This cover closes a robotic mower's chassis and carries its sensors. Datum: ground at the centre, x forward, mm.
- Tub rim at z 187: a 264 x 424 cross with 90 radius arches about (±175, ±175) and an 8 mm flange, which holds a 3 mm sealing cord 2.5 outside the cross. 4.2 mm screws at (±36, ±222), (±88, ±215), (±109.5, ±129), (±142, ±70), (±142, 0); 4 mm pins at (±142, 35).
- Inside: packs to z 196; lift motor to z 281 at (-52, 0).
- Radars: base z 261 at (0, ±146) and (-112, 0); z 273 at (112, 0), to look over a fairing ahead whose probes reach z 281.
- Touchscreen body 68 x 106 at (49, 0), z 294.
- Shell rests on it at (±66, ±112), z 261.
- The lid's underside, z 313, needs backing at (0, ±33.5) against blows.
- Hands reach in beyond y ±170, down to z 245.
- M16 sockets at (±95, ±97).
- Through the tower's top: M16 breather at (-45, -52), M12 main switch at (-68, 26), M8 stop socket at (-62, -24).
- Hung inside: radio at (-45, 54); Hall sensors at (-10, -48) for the lid, and at (-66, -112) and (66, 112) for the shell.
- Hosed down; 2,000 a year.

The heights inside and above set the form. A tower to z 294 clears the lift motor and holds the screen, shoulders at 261 carry the shell and three radars, and a plinth lifts the front radar to 273. Over each pack a dished pocket drops to 241 for the hand.

All of this faces up or down, so two plain mould halves make it, in glass-filled polypropylene with a 2.6 mm wall and 1.5 degrees of draft. Inside and outside radii are matched so that corners keep the wall's thickness.

Two hollow posts rise to z 312, 1 mm under the lid, and take a blow before the lid bends far. Eighteen screws press the flat 3 mm flange on the tub's seal.

One locating pin has a round hole and the other a slot along x, since a moulding this long won't shrink exactly to size. The radars' screws go into blind bosses that hang inside, so their holes stay closed to the chassis.

The model, in build123d:

```python
"""Cover."""

import math
from functools import cache
from build123d import *

WIDTH, HEIGHT = 533, 333
KINGPIN_AT = 175  # half of the wheelbase and of the kingpins' track
DRAFT = 1.5
GLAND_HOLE, PANEL_HOLE, SENSOR_HOLE = 16.5, 12.5, 8.4  # for threads M16, M12 and M8
PILOT = {2.2: 1.7, 2.9: 2.3, 3.5: 2.8, 4.2: 3.3}  # holes for thread-forming screws
CLEAR = {2.2: 2.7, 2.9: 3.4, 3: 3.4, 3.5: 4.2, 4: 4.5, 4.2: 5, 5: 5.5}
MOUNTS, RESTS = ([(i * x, j * y) for i in (-1, 1) for j in (-1, 1)] for x, y in ((110, 215), (66, 112)))
SHELL_SENSORS = RESTS[::3]
LID_SENSOR = (-10, -48)
HALL_H = 10
HALL_LUG = 15
TUB_X, TUB_Y, ARCH_R, TUB_CORNER = 132, 212, 90, 14
RIM_Z = 187
FLANGE_W = 8
COVER_WALL, COVER_ROUND, COVER_FLANGE_T, SHOULDER_Z, TOWER_Z = 2.6, 1.4, 3, 261, 294
WING_HALF, WING_Y, SHOULDER_X, SHOULDER_HALF, TOWER_X, TOWER_Y = 80, 207, 127, 64, 95, 76
POCKET_Y, POCKET_HALF, POCKET_Z = 159, 70, 241
PLINTH_Z, PLINTH_HALF = 273, 38  # the front radar looks over the fairing and its probes
RADARS = [(0, 146, SHOULDER_Z, 0), (0, -146, SHOULDER_Z, 180), (112, 0, PLINTH_Z, -90), (-112, 0, SHOULDER_Z, 90)]
RADAR_LUG = 28
SCREEN_X, SCREEN_W, SCREEN_D = 49, 106, 68
SCREEN_SCREWS = [(SCREEN_X + x, y) for x in (-26, 26) for y in (-59, 59)]
RADIO_AT, RADIO_LUG, RADIO_Z = (-45, 54), 29, TOWER_Z - 10.5
BREATHER_AT = (-45, -52)
MAIN_SWITCH_AT = (-68, 26)
STOP_SOCKET_AT = (-62, -24)
STOP_POSTS, STOP_POST_Z = [(0, -33.5), (0, 33.5)], 312  # they take a blow on the stop cap
BUS_SOCKET_AT = (95, 97)
COVER_PIN_D, COVER_PIN_Y = 4, 35


def tan(degrees):
    return math.tan(math.radians(degrees))


def polar(r, degrees):
    return r * math.cos(math.radians(degrees)), r * math.sin(math.radians(degrees))


def turned_by(points, degrees):
    c, s = polar(1, degrees)
    return [(x * c - y * s, x * s + y * c) for x, y in points]


def four_corners(points):
    return [(i * x, j * y) for x, y in points for i in (-1, 1) for j in (-1, 1)]


def shifted(points, dx, dy):
    return [(x + dx, y + dy) for x, y in points]


def outline(corners):
    """A polygon; a third number at a corner is its radius."""
    area = sum(a[0] * b[1] - a[1] * b[0] for a, b in zip(corners, [*corners[1:], corners[0]]))
    with BuildSketch() as sketch:
        Polygon(*[c[:2] for c in corners[:: 1 if area > 0 else -1]], align=None)
        for x, y, radius in (c for c in corners if len(c) > 2):
            fillet(sketch.vertices().sort_by_distance((x, y, 0))[0], radius)
    return sketch.sketch


def panel(w, d, radius=0, at=(0, 0)):
    with BuildSketch() as sketch:
        with Locations(at):
            RectangleRounded(w, d, radius) if radius else Rectangle(w, d)
    return sketch.sketch


def span(x0, x1, y0, y1, radius=0):
    return panel(x1 - x0, y1 - y0, radius, ((x0 + x1) / 2, (y0 + y1) / 2))


def links(width, *pairs):
    """Round-ended bars between pairs of points."""
    with BuildSketch() as sketch:
        for a, b in pairs:
            with Locations(((a[0] + b[0]) / 2, (a[1] + b[1]) / 2)):
                SlotCenterToCenter(math.dist(a, b), width, rotation=math.degrees(math.atan2(b[1] - a[1], b[0] - a[0])))
    return sketch.sketch


def prism(sketch, start, end, draft=0, mode=Mode.ADD, on=Plane.XY):
    """Extrudes the sketch between two levels of a plane; with draft it narrows toward the end."""
    way = on.z_dir * (1 if end > start else -1)
    faces = [f if f.normal_at().dot(way) > 0 else -f for f in (on.offset(start).location * sketch).faces()]
    return extrude(faces, amount=abs(end - start), taper=draft, mode=mode)


def pocket(sketch, start, end, draft=0, on=Plane.XY):
    return prism(sketch, start, end, draft, Mode.SUBTRACT, on)


def posts(places, d, start, end, draft=0, mode=Mode.ADD, on=Plane.XY):
    """Round bosses between two levels; with draft they narrow toward the end."""
    way, height = on.z_dir * (1 if end > start else -1), abs(end - start)
    planes = [Plane(on.from_local_coords((x, y, start)), x_dir=on.x_dir, z_dir=way) for x, y in places]
    with Locations(*planes):
        if draft:
            Cone(d / 2, d / 2 - height * tan(draft), height, align=(Align.CENTER, Align.CENTER, Align.MIN), mode=mode)
        else:
            Cylinder(d / 2, height, align=(Align.CENTER, Align.CENTER, Align.MIN), mode=mode)


def bores(places, d, start, end, draft=0, on=Plane.XY):
    posts(places, d, start, end, draft, Mode.SUBTRACT, on)


def top_face(part):
    return max(part.faces(), key=lambda f: f.center().Z)


def creases(part, inside=True):
    """The sharp inside corners of a body, or its sharp outside edges."""
    first, found = {}, []
    for face in part.faces():
        for edge in face.edges():
            normal = face.normal_at(edge @ 0.5)
            turn = normal.cross(first.setdefault(edge, normal)).dot(edge % 0.5)
            if (-turn if inside else turn) > 0.2:
                found.append(edge)
    return ShapeList(found)


ALONG_X = Plane.YZ  # (y, z); its levels are x


@cache
def tub_plan(grow=0):
    """A cross with a wheel arch in each corner."""
    with BuildSketch() as plan:
        Rectangle(2 * (TUB_X + grow), 2 * (TUB_Y + grow))
        with Locations(*four_corners([(KINGPIN_AT, KINGPIN_AT)])):
            Circle(ARCH_R - grow, mode=Mode.SUBTRACT)
        with Locations(*four_corners([(KINGPIN_AT, KINGPIN_AT + ARCH_R)])):
            Rectangle(2 * (ARCH_R - grow), 2 * ARCH_R, mode=Mode.SUBTRACT)
        fillet([v for v in plan.vertices() if abs(v.X) > TUB_X + grow - 0.1 or abs(v.Y) > TUB_Y + grow - 0.1], TUB_CORNER + grow)
    return plan.sketch


EAR_OUT, EAR_D = 10, 10
COVER_SCREWS = four_corners([(36, TUB_Y + EAR_OUT), *shifted([polar(TUB_CORNER + EAR_OUT, 45)], KINGPIN_AT - ARCH_R - TUB_CORNER, TUB_Y - TUB_CORNER),
                             *shifted([polar(ARCH_R - EAR_OUT, 215)], KINGPIN_AT, KINGPIN_AT), (TUB_X + EAR_OUT, 70)]) + [(-TUB_X - EAR_OUT, 0), (TUB_X + EAR_OUT, 0)]
COVER_PINS = [(TUB_X + EAR_OUT, COVER_PIN_Y), (-TUB_X - EAR_OUT, COVER_PIN_Y)]
COVER_FLANGE_TOP = RIM_Z + COVER_FLANGE_T
BUS_SOCKETS = four_corners([BUS_SOCKET_AT])
RADAR_SCREWS = [(*p, z) for x, y, z, a in RADARS for p in shifted(turned_by([(-RADAR_LUG, 0), (RADAR_LUG, 0)], a), x, y)]
HALL_SENSORS = [(x, y, top - COVER_WALL - 0.4 - HALL_H, a) for (x, y), top, a in (*[(p, SHOULDER_Z, 90) for p in SHELL_SENSORS], (LID_SENSOR, TOWER_Z, 0))]
HALL_SCREWS = [(*p, z) for x, y, z, a in HALL_SENSORS for p in shifted(turned_by([(-HALL_LUG, 0), (HALL_LUG, 0)], a), x, y)]
RADIO_SCREWS = shifted([(-RADIO_LUG, 0), (RADIO_LUG, 0)], *RADIO_AT)


@cache
def cover_body(grow=0):
    """Wings over the batteries with a hand pocket each, shoulders for the radars, and the tower under the lid."""
    low, top, plinth, p = RIM_Z + min(grow, 0), SHOULDER_Z + grow, PLINTH_Z + grow, PLINTH_HALF + grow
    hollow, edge = COVER_ROUND - grow, COVER_ROUND + COVER_WALL + grow  # each corner keeps the wall's thickness
    with BuildPart() as body:
        x, y, w, s = SHOULDER_X + grow, WING_Y + grow, WING_HALF + grow, SHOULDER_HALF + grow
        quarter = [(x, s, 12 + grow), (w, s, 31 - grow), (w, y, 12 + grow)]
        half = quarter + [(-a, b, r) for a, b, r in quarter[::-1]]
        prism(outline(half + [(-a, -b, r) for a, b, r in half]), low, plinth + 1, DRAFT)
        pocket(span(-WIDTH, 0, -WIDTH, WIDTH), top, HEIGHT)
        pocket(outline([(-WIDTH, top), (-p, top, hollow + 1), (1 - p, plinth, edge + 1), (p - 1, plinth, edge + 1), (p, top, hollow + 1), (WIDTH, top), (WIDTH, HEIGHT), (-WIDTH, HEIGHT)]), 0, WIDTH, on=ALONG_X)
        with BuildPart() as tower:
            prism(panel(2 * (TOWER_X + grow), 2 * (TOWER_Y + grow), 34 + grow), SHOULDER_Z - 6, TOWER_Z + grow, DRAFT)
            fillet(top_face(tower).edges(), edge)
        fillet(creases(body.part), hollow)
        for side in (-1, 1):
            with BuildPart(mode=Mode.SUBTRACT) as dish:
                prism(panel(2 * (POCKET_HALF - 0.6 * grow), 2 * (60 - 0.6 * grow), 26 - 0.6 * grow, (0, side * (POCKET_Y + 60))), top, POCKET_Z + grow, 28)
                fillet(dish.faces().sort_by(Axis.Z)[0].edges(), hollow + 1)
        fillet(creases(body.part, False).filter_by_position(Axis.Z, RIM_Z + 1, HEIGHT), edge)
    return body.part


under_tower = TOWER_Z - COVER_WALL
with BuildPart() as cover:
    add(cover_body())
    prism(tub_plan(FLANGE_W), RIM_Z, COVER_FLANGE_TOP)
    posts(STOP_POSTS, 10, TOWER_Z, STOP_POST_Z, DRAFT)
    fillet(creases(cover.part), COVER_ROUND)
    posts(COVER_SCREWS + COVER_PINS, EAR_D, RIM_Z, COVER_FLANGE_TOP)
    add(cover_body(-COVER_WALL), mode=Mode.SUBTRACT)
    bores(STOP_POSTS, 5.4, under_tower, STOP_POST_Z - COVER_WALL, DRAFT)
    for x, y, z in RADAR_SCREWS:
        posts([(x, y)], 7, z - COVER_WALL, z - 10, DRAFT)
        bores([(x, y)], PILOT[2.9], z - 8, z)
    for x, y, z, a in RADARS:
        bores([(x, y)], SENSOR_HOLE, z - COVER_WALL, z)
    for x, y, z in HALL_SCREWS:
        posts([(x, y)], 7, z + HALL_H + 1, z + 2.5, DRAFT)
        bores([(x, y)], PILOT[2.9], z + 2.5, z + HALL_H + 0.4)
    posts(SCREEN_SCREWS + RADIO_SCREWS, 7, under_tower, RADIO_Z, DRAFT)
    bores(SCREEN_SCREWS, PILOT[2.9], TOWER_Z - 8, TOWER_Z)
    bores(RADIO_SCREWS, PILOT[2.9], RADIO_Z, under_tower)
    pocket(panel(SCREEN_D + 1, SCREEN_W + 1, 2, (SCREEN_X, 0)), under_tower, TOWER_Z)
    bores([STOP_SOCKET_AT], SENSOR_HOLE, under_tower, TOWER_Z)
    bores(BUS_SOCKETS, GLAND_HOLE, RIM_Z, COVER_FLANGE_TOP)
    bores([BREATHER_AT], GLAND_HOLE, under_tower, TOWER_Z)
    bores([MAIN_SWITCH_AT], PANEL_HOLE, under_tower, TOWER_Z)
    # A hole and a slot for the tub's pins
    bores(COVER_PINS[:1], COVER_PIN_D + 0.3, RIM_Z, COVER_FLANGE_TOP)
    pocket(links(COVER_PIN_D + 0.3, [shifted(COVER_PINS[1:], dx, 0)[0] for dx in (-0.8, 0.8)]), RIM_Z, COVER_FLANGE_TOP)
    bores(COVER_SCREWS, CLEAR[4.2], RIM_Z, COVER_FLANGE_TOP)

result = cover.part
```
